Four wires, two of up to AWG16 and two AWG26, leave a turning hollow axle and must stop twisting where they come out. Design the guide that holds them there.

It mounts in a fixed aluminium plate, 1.5 mm thick, whose underside is z = 0. The plate has a slot 11.8 mm wide that ends 8 mm behind the axle's centre line. A round opening of 17 mm, centred 13 mm in front of that line, leads into the slot. The plate is fitted afterwards, from above.

The axle's end is at z = -1.5, with a 14 mm bore, and turns ±360°. The wires must not touch its rim. A small cable tie must hold them to your piece. A cover lies 18 mm above the plate. There is no tool access below the plate once it is in. We build 4,500 a year.

Wires rub here on every move, so I choose acetal: it is smooth, insulates and wears little against the aluminium axle. It is turned from rod, and two grooves and the neck's open side are then milled.

The grooves leave a web 12 mm wide, which pushes into the 11.8 mm slot and grips without a screw. Rims of 1 mm above and below the plate, 16 mm across, keep it from lifting out.

Below, a 13.8 mm stem reaches 4 mm into the axle's bore with 0.1 mm of play a side, so the wires can't reach the turning edge. The lower rim clears the axle's end by 0.5 mm. The 8 mm bore has a 0.7 mm chamfer at its lower mouth.

Above the plate the neck is milled away to 3 mm past the centre line, which leaves a trough 1 mm deep. The wires lie open in it, the tie goes round both in a 3 mm space, and a 0.7 mm lip stops the tie from slipping off.

A plain half neck would be a trough 4 mm deep. The AWG16 wires are only about 2 mm thick, so the tie would span its edges and leave them loose. From the 1 mm trough they stand out by about 1 mm, and the tie presses them against the neck.

The part in build123d (millimetres):

```python
"""Large wire bush.

Its sizes come from a table for the whole robot joint, most of which isn't used here.
Heights run from that joint's origin: the plate's underside is at z = 45.6, and the axle's end at z = 44.1.
The axle's centre line is the z axis, and the plate's round opening lies toward +x.
"""

from build123d import *

EDGE = 0.4  # lead-in chamfer
PLATE_T = 6
PILOT_H = 1.5
NIP = 0.2
LOWER_POST = 12
UPPER_POST = 15
BOARD_T, COVER_T = 1.6, 1.5
STAR_LIFT, STAR_T, FRICTION_T, CUT_PLAY = 4, 2.5, 1.5, 0.2  # CUT_PLAY: the stem's play in the axle's bore, on the diameter
KEYWAY_DEPTH = 1.2
SHIM_T, FORK_H, READER_H, DISC_T, DISC_LIFT = 3, 7.5, 3, 0.6, 7
BUSH_WALL = 1.2
BUSH_RIM = 1
BUSH_STEM, TIE_W, TIE_LIP = 4, 3, 0.7  # the wire bush in the cover plate reaches into the axle; a cable tie goes round its neck
BUSH_TROUGH = 1  # depth left in the neck, so that the wires stand out under the tie
RING_WALL = 1.5
SLIDE_T = 1
FLAT_RING_T = 1.2


class Joint:
    """The sizes of one joint; each height follows from the one below it."""

    def __init__(self, sleeve_top, axle_bore, bush_d, bush_web, bush_bore, **others):
        self.axle_bore, self.bush_d, self.bush_web, self.bush_bore = axle_bore, bush_d, bush_web, bush_bore
        self.plate_top = sleeve_top + PLATE_T
        self.board = self.plate_top + LOWER_POST
        self.board_top = self.board + BOARD_T
        self.magnet = self.board_top + SHIM_T + FORK_H
        self.cover = self.board_top + UPPER_POST
        self.axle_top = self.magnet + READER_H
        self.neck = self.cover + COVER_T + BUSH_RIM


LARGE = Joint(
    name="Large", body_d=119, port_d=116, port=70.5, output=65.2, top=68, blend=13, wall=3, rim_z=46, rim_slope=12, cap_edge=12,
    rim_t=2.7, gap=4, flange_t=9.2, flange_hub=90, flange_recess=64, pilot=92,
    screw=4, port_screws=10, bolt_circle=102, port_screw_len=12, port_thread=9.5, keyhole=8.6, twist=9, hexagon=7, hexagon_h=2.8, washer=8, washer_t=0.8,
    boss=8, boss_h=8, port_floor=29, window=(52, -10, 41), ribs=range(60, 301, 30),
    seal_d=112, seal_w=6, gear_size=25, gear_d=110, gear_len=34, spline_d=85, spline_w=12, flex_t=3.3, teeth_d=63.5,
    gear_screws=12, gear_screw_len=30, out_screws=16, out_circle=77, out_screw_len=12,
    web=4, sleeve_top=11, plate_d=106, plate_circle=96, plate_screws=(60, 120, 240, 300), flat=45,
    stator_d=85, stack_len=13, winding=5.5, stator_rim=2.2, gap_d=63, rotor_bore=32, lead_y=-18,
    bearing="6805", journal=25, bearing_d=37, bearing_w=7, inner_ring=28.8, wave_n=60, wave_h=1.6, wave_free=2.8, wave_t=0.5, shaft_end=24, shaft_bore=20,
    retainer_d=52, retainer_t=3, retainer_circle=45, retainer_screw=3, retainer_screw_len=12,
    land=22, inner_seal_d=28, inner_seal_w=4, lock_screw=16,
    friction_d=34, clutch_n=320, clutch_h=2.2, clutch_free=4, clip_t=1.2, clip_groove=23.9, clip_edge=1.7, clip_w=3, clip_lug=4.4, clip_hole=2,
    axle_d=18, axle_bore=14, axle_press=0.06, axle_boss=5, bush_d=16, bush_web=12, bush_bore=8, hub_d=34, disc_circle=29, disc_d=56, magnet_d=46,
    brake_r=35.5, brake_angle=146, spoke_fillet=6, head_angle=180, post_circle=99, posts=(45, 135, 225, 315), top_post=12, board_d=106,
    rated=67, peak=150)
SMALL = Joint(
    name="Small", body_d=77, port_d=75, port=46, output=48.65, top=55.5, blend=9, wall=2.5, rim_z=24, rim_slope=21, cap_edge=9,
    rim_t=2.5, gap=3.75, flange_t=7.65, flange_hub=55, flange_recess=34, pilot=56,
    screw=3, port_screws=8, bolt_circle=64, port_screw_len=8, port_thread=6, keyhole=6.8, twist=11, hexagon=5.5, hexagon_h=2, washer=6, washer_t=0.5,
    boss=6.5, boss_h=6.5, port_floor=22, window=(34, -8, 23), ribs=(),
    seal_d=72, seal_w=4, gear_size=14, gear_d=70, gear_len=23.5, spline_d=50, spline_w=7, flex_t=2.4, teeth_d=35.6,
    gear_screws=8, gear_screw_len=22, out_screws=8, out_circle=44, out_screw_len=10,
    web=3, sleeve_top=5, plate_d=68, plate_circle=59, plate_screws=(45, 168, 270), flat=27.5,
    stator_d=50, stack_len=8, winding=4, stator_rim=1.6, gap_d=35, rotor_bore=26, lead_y=-10,
    bearing="6803", journal=17, bearing_d=26, bearing_w=5, inner_ring=19.9, wave_n=35, wave_h=1.4, wave_free=2.4, wave_t=0.3, shaft_end=16, shaft_bore=13,
    retainer_d=36, retainer_t=2, retainer_circle=31, retainer_screw=2, retainer_screw_len=10,
    land=15, inner_seal_d=21, inner_seal_w=3, lock_screw=12,
    friction_d=24, clutch_n=85, clutch_h=1.5, clutch_free=2.7, clip_t=1, clip_groove=16.2, clip_edge=1.2, clip_w=2.3, clip_lug=3.8, clip_hole=1.7,
    axle_d=12, axle_bore=8.5, axle_press=0.04, axle_boss=3, bush_d=12, bush_web=9, bush_bore=6, hub_d=25, disc_circle=20.5, disc_d=32, magnet_d=22,
    brake_r=24, brake_angle=210, spoke_fillet=1.5, head_angle=120, post_circle=60, posts=(60, 180, 300), top_post=8, board_d=68,
    rated=7.8, peak=28)
LARGE.sockets = {"motor": (37, -19, 270), "port power": (38, -3.5, 90), "port bus": (41.5, 22, 90), "axle power": (37, 11.5, 90), "axle bus": (31, 24, 90), "fused power": (10, 44.5, 0),
                 "disc": (-44, 19, 0), "ring": (-44, -19, 0)}
SMALL.sockets = {"motor": (22.5, -12, 270), "port power": (22.5, 0.5, 270), "port bus": (22.5, 11, 90), "axle power": (-9.5, -24, 160), "axle bus": (3.5, -26, 0), "fused power": (4.5, -20, 0),
                 "disc": (5.5, 26, 80), "ring": (-25, 8.5, 160)}
LARGE.lengths = {"motor": 70, "disc": 38, "ring": 35, "port power": 57, "port bus": 50, "axle power": 54, "axle bus": 70, "fused power": 60}
SMALL.lengths = {"motor": 65, "disc": 39, "ring": 36, "port power": 34, "port bus": 22, "axle power": 38, "axle bus": 45, "fused power": 39}
LARGE.ties = {"power": (27.5, -29.8, 49.4), "bus": (27.5, 30.7, 48.5)}
SMALL.ties = {"power": (19, 23.5, 36), "bus": (16, 22, 32)}
LARGE.pin_side, SMALL.pin_side = 1, -1
LOW = (Align.CENTER, Align.CENTER, Align.MIN)


def chamfered(corners):
    """A closed outline of (r, z); a third number breaks that corner by so much."""
    points = []
    for before, here, after in zip(corners[-1:] + corners, corners, corners[1:] + corners[:1]):
        if len(here) == 2:
            points.append(here)
            continue
        for other in (before, after):
            p = Vector(here[:2]) + (Vector(other[:2]) - Vector(here[:2])).normalized() * here[2]
            points.append((p.X, p.Y))
    return points


def section(corners, plane=Plane.XZ):
    """The sketch of a closed outline; on Plane.XZ it is half a section to revolve."""
    with BuildSketch(plane) as sketch:
        with BuildLine():
            Polyline(*chamfered(corners), close=True)
        make_face()
    return sketch.sketch


def wire_bush_section(j):
    bore, stem, r, neck = j.bush_bore / 2, (j.axle_bore - CUT_PLAY) / 2, j.bush_d / 2, j.bush_bore / 2 + BUSH_WALL
    low, under, lip = j.axle_top - BUSH_STEM, j.cover - BUSH_RIM, j.neck + TIE_W
    return [(bore, low, 0.7), (stem, low, EDGE), (stem, under), (r, under), (r, j.neck), (neck, j.neck), (neck, lip), (neck + TIE_LIP, lip), (neck + TIE_LIP, lip + TIE_LIP), (bore, lip + TIE_LIP, EDGE)]


j = LARGE

with BuildPart() as bush:
    revolve(section(wire_bush_section(j)), Axis.Z)
    with Locations([(0, side * (j.bush_web + j.bush_d) / 2, j.cover) for side in (1, -1)]):
        Box(j.bush_d, j.bush_d, COVER_T, align=LOW, mode=Mode.SUBTRACT)
    with Locations(((j.bush_bore - j.bush_d) / 2 - BUSH_TROUGH, 0, j.neck)):
        Box(j.bush_d, j.bush_d, 2 * TIE_W, align=LOW, mode=Mode.SUBTRACT)

result = bush.part
```
